The end guards of a load cart are hoops of 16 mm steel tube. Each needs an infill between its tubes that stops boxes and small goods from passing through.

With the deck's surface as zero height, the hoop's legs have axes 430 mm apart, and its top tube's axis is at 127 mm. The bends between them have an axis radius of 24 mm. A lower bar of the same tube runs across at 24 mm, and the gap under it stays open. The infill goes on the side that faces the load and is welded to the tubes.

Loose items of 6 mm and up must not pass, yet some light should, so that people can see movement behind. A sliding box pushes with up to 250 N. Hands touch both faces. The guard is painted after welding. Plan on 600 a year.

A sheet on the load side is pressed against the tubes by a sliding box, so the welds don't have to hold the push. I use 1 mm DC01, 430 x 103 mm. Its edges follow the tubes' axes, where a flat sheet touches a round tube, and its upper corners take the same 24 mm radius.

For light, it has 39 x 9 holes of 5.5 mm, small enough to stop 6 mm items. At a pitch of 10.2 mm, 4.7 mm of metal remains between holes and about 23 per cent of the field is open. The outer rows end 8 mm from the upper and lower edges, just where the tubes stop covering the sheet.

There are 351 holes in each panel, over 200 000 a year. A cluster punch makes several per stroke, where a laser would pierce each one. Rim and holes are broken by 0.2 mm on both faces for hands and paint.

CAD program (FreeCAD, mm):

```python
"""Guard panel, drawn flat: y points up on the cart, and the origin is the panel's middle, 75.5 above the deck."""

import FreeCAD as App
import Part
from FreeCAD import Vector

EDGE_BREAK = 0.2  # sheet too large to tumble is brushed to this where a hand meets its cut edges
TUBE_D = 16
GUARD_H = 135
GUARD_SPAN = 430
LOW_BAR_Z = 24
TUBE_BEND = 24  # 1.5 diameters
PANEL_T, PANEL_HOLE, PANEL_PITCH, PANEL_COLUMNS, PANEL_ROWS = 1, 5.5, 10.2, 39, 9
PANEL_H = GUARD_H - TUBE_D / 2 - LOW_BAR_Z

panel = Part.makeBox(GUARD_SPAN, PANEL_H, PANEL_T, Vector(-GUARD_SPAN / 2, -PANEL_H / 2, 0))
top_corners = [e for e in panel.Edges if abs(e.Length - PANEL_T) < 1e-6 and e.CenterOfMass.y > 0]
panel = panel.makeFillet(TUBE_BEND, top_corners)

holes = [
    Part.makeCylinder(
        PANEL_HOLE / 2,
        PANEL_T + 2,
        Vector((column - (PANEL_COLUMNS - 1) / 2) * PANEL_PITCH, (row - (PANEL_ROWS - 1) / 2) * PANEL_PITCH, -1),
    )
    for column in range(PANEL_COLUMNS)
    for row in range(PANEL_ROWS)
]
panel = panel.cut(Part.makeCompound(holes))

# every edge of the two broad faces, holes included
side_edges = [e for e in panel.Edges if abs(e.CenterOfMass.z - PANEL_T / 2) > PANEL_T / 4]
panel = panel.makeChamfer(EDGE_BREAK, side_edges)

result = panel
Part.show(result)
```
